Select, enter and a volume rocker on an electronic pipette are to be one piece on a deck under a fixed bezel. Positions are from the rocker's centre, heights from the deck, in mm.
- Switches: 2 N, 0.3 stroke, tops 5.6 below the deck. The rocker's two lie 4 headward and 4 tipward; those for select and enter 4.3 headward, 8 either side. The board's face is 7.5 below the deck.
- Bezel: top 7.4 above the deck at the rocker. Its openings are an ellipse 14.4 x 7.8 and, on each side, a curved one from 2.8 to 12.5 off the centre line, 9.2 headward to 3.6 tipward.
- Edge: the bezel's foot leaves a 0.65 gap over the deck, from 11.5 headward, 15 either side, narrowing to 9.7 tipward.
- Deck: open under the keys from 10 headward, with a ledge 0.95 wide left along the bezel's outline. Two screw bosses, 5.2 across, stand in the opening 6.8 headward, 13 either side; their tops are 0.6 below the deck.
- The thumb should need no more than 4 N.
- Liquid from 70% ethanol wipes must not reach the switches.
- Yearly need: 5,000.

Liquid is kept out by making the three keys part of one closed membrane, compression moulded in silicone. The rim is 0.8 mm thick in a 0.65 mm gap, so it is squeezed by 0.15 mm, or 19%, and seals all round.

The membrane is 0.5 mm thick, because its bending adds to the switch's 2 N. I estimate 3.3 N when select or enter is pressed over its switch, and more near its hinge; both are to be tested.

At rest the rocker clears its opening by 0.4 mm at its sides and 1.6 mm at its ends. Select and enter clear theirs by 0.2 mm, but by 0.9 mm lengthwise at the edges that face tipward. The keys stand 0.9 mm above the bezel's top, where the thumb can feel them. The rocker is dished in the middle, which sets its two ends apart.

Four stems, 3.6 mm across, end 0.1 mm above the switches, so that no switch is loaded at rest. Under the rocker's centre a 2 mm pivot reaches down to the board. It makes the rocker tip onto one switch instead of sinking onto both.

The wider gaps give the keys room to tip. The rocker sinks 0.4 mm at an arm of 4 mm, so at its headward end, where the bezel's top is 8 mm above the deck, it moves 0.8 mm lengthwise. Select and enter, hinged 5.7 mm headward of their switches, move about 0.45 mm tipward. For the stems' squash I allow another 0.25 mm of sinking, which brings these to 1.3 and 0.73 mm; the allowance is to be checked in the same test as the force. With only 0.2 mm all round, the keys would press on the bezel before full stroke, and my 3.3 N has no such rubbing in it. The rocker is therefore 11.2 mm long, and 7 mm wide so that its flanks stay clear too as it moves lengthwise. The edges of select and enter that face tipward are set back by 0.7 mm. This leaves each key at least 0.1 mm free at full stroke.

The part in build123d (millimetres):

```python
"""Key mat. x runs tipward, with the rocker's centre at x = 43.8; z runs up toward the thumb, with the deck at z = 12.5."""

import math
from itertools import accumulate
from build123d import *

RIB_T = 1.4
BEZEL = [(3, 0), (3.4, 7), (4.6, 13), (7, 15.5), (13, 16.2), (22, 16.3), (31, 15.5), (39, 13.2), (46, 9.5), (51.3, 4.8), (53.5, 0)]
CROWN_X, CROWN_H, CROWN_R = 26, 20.8, (170, 45)
# The keys are smaller than the bezel's openings by the room they need to tip
ROCKER_X, ROCKER, ROCKER_ARM = 43.8, (5.6, 3.5), 4
SIDE_KEY, SIDE_STEM = [(34.8, 3.4), (35, 12.1), (41.3, 9.8), (46.5, 6.1), (46.5, 5.1), (39.6, 4.8)], (39.5, 8)
START_X = 62
EJECT_X = 53.3
EJECT_Y = 11.3
DECK_H = 12.5
MAT_X = 32.4
MAT_T = 0.8
MAT_WEB = 0.5
MAT_RIM = 0.9
STEM_GAP = 0.1
BOARD_H = 4
BOARD_T = 1
SWITCH_H = 1.9
STEM_D = 3.6
BOARD_TOP = BOARD_H + BOARD_T
KEY_H = BOARD_TOP + SWITCH_H
SWITCHES = {"select": (SIDE_STEM[0], -SIDE_STEM[1]), "enter": SIDE_STEM, "up": (ROCKER_X - ROCKER_ARM, 0), "down": (ROCKER_X + ROCKER_ARM, 0),
            "start": (START_X, 0), "eject left": (EJECT_X, -EJECT_Y), "eject right": (EJECT_X, EJECT_Y)}
CUT, KEEP = Mode.SUBTRACT, Mode.INTERSECT


def level(z):
    return Plane.XY.offset(z)


def mirrored(half):
    """A whole outline from the points of its +y half."""
    return half + [(x, -y) for x, y in reversed(half) if y]


def pins(places, d, z0, z1, taper=0, mode=Mode.ADD):
    """Round bosses or holes of diameter d at z0, which narrow by taper toward z1."""
    with BuildSketch(level(z0)) as circles:
        with Locations(*places):
            Circle(d / 2)
    return extrude(circles.sketch, abs(z1 - z0), dir=(0, 0, math.copysign(1, z1 - z0)), taper=taper, mode=mode)


def crown(top, radii, reach, inset=0):
    """All that lies under a dome at the place top, which is curved by two radii: along x and across."""
    poles = [[(u * reach[0], v * reach[1], -inset + sum((1 - 2 * abs(k)) * a * a / (2 * r) for k, a, r in zip((u, v), reach, radii))) for v in (-1, 0, 1)] for u in (-1, 0, 1)]
    return Solid.extrude(top * Face.make_bezier_surface(poles), Vector(0, 0, -30))


def loop(points, run):
    """A smooth closed curve, which passes the points at the parameters run."""
    way = (points[1] - points[-1]) / (run[1] + run[-1] - run[-2])
    return Wire(Edge.make_spline(points + points[:1], [way, way], parameters=run, scale=False))


def shield(grow, z0, z1, draft=1):
    """The bezel's outline as a prism from z0, which narrows toward z1 by the draft."""
    points = [Vector(p) for p in mirrored(BEZEL)]
    outward = [Vector(0, 0, 1).cross(points[(k + 1) % len(points)] - points[k - 1]).normalized() for k in range(len(points))]
    run = list(accumulate((b - a).length for a, b in zip(points, points[1:] + points[:1])))
    return Solid.make_loft([loop([p + n * g + (0, 0, z) for p, n in zip(points, outward)], [0, *run])
                            for z, g in ((z0, grow), (z1, grow - abs(z1 - z0) * math.radians(draft)))])


def panel(inset=0):
    return crown(Pos(CROWN_X, 0, CROWN_H), CROWN_R, (35, 20), inset)


def mat_keys(grow=0):
    """The outlines of rocker, select and enter."""
    with BuildSketch() as keys:
        with BuildLine():
            Line(SIDE_KEY[:2])
            ThreePointArc(SIDE_KEY[1:4])
            Line(SIDE_KEY[3:5])
            ThreePointArc(*SIDE_KEY[4:], SIDE_KEY[0])
        make_face()
        fillet(keys.vertices(), 0.4)
        if grow:
            offset(amount=grow)
        mirror(about=Plane.XZ)
        with Locations((ROCKER_X, 0)):
            Ellipse(ROCKER[0] + grow, ROCKER[1] + grow)
    return keys.sketch


with BuildPart() as well:
    add(shield(-MAT_RIM, DECK_H + MAT_WEB, 14, 0))
    split(bisect_by=Plane.YZ.offset(MAT_X + RIB_T))
with BuildPart() as sheet:  # one closed membrane, whose rim seals between deck and bezel
    add(shield(-0.05, DECK_H, DECK_H + MAT_T, 0))
    split(bisect_by=Plane.YZ.offset(MAT_X))
    add(well.part, mode=CUT)
with BuildPart() as part:
    extrude(mat_keys().moved(Pos(0, 0, DECK_H)), 12, dir=(0, 0, 1))
    add(panel(-0.9), mode=KEEP)
    fillet([e for f in part.faces().sort_by(Axis.Z)[-3:] for e in f.edges()], 0.3)  # less than the outlines' corners
    with Locations((ROCKER_X, 0, CROWN_H + 3.2)):
        Cylinder(4, 10, rotation=(90, 0, 0), mode=CUT)
    add(sheet.part)
    pins(list(SWITCHES.values())[:4], STEM_D, DECK_H, KEY_H + STEM_GAP)  # stems and the rocker's pivot
    pins([(ROCKER_X, 0)], 2, DECK_H, BOARD_TOP)

result = part.part
```
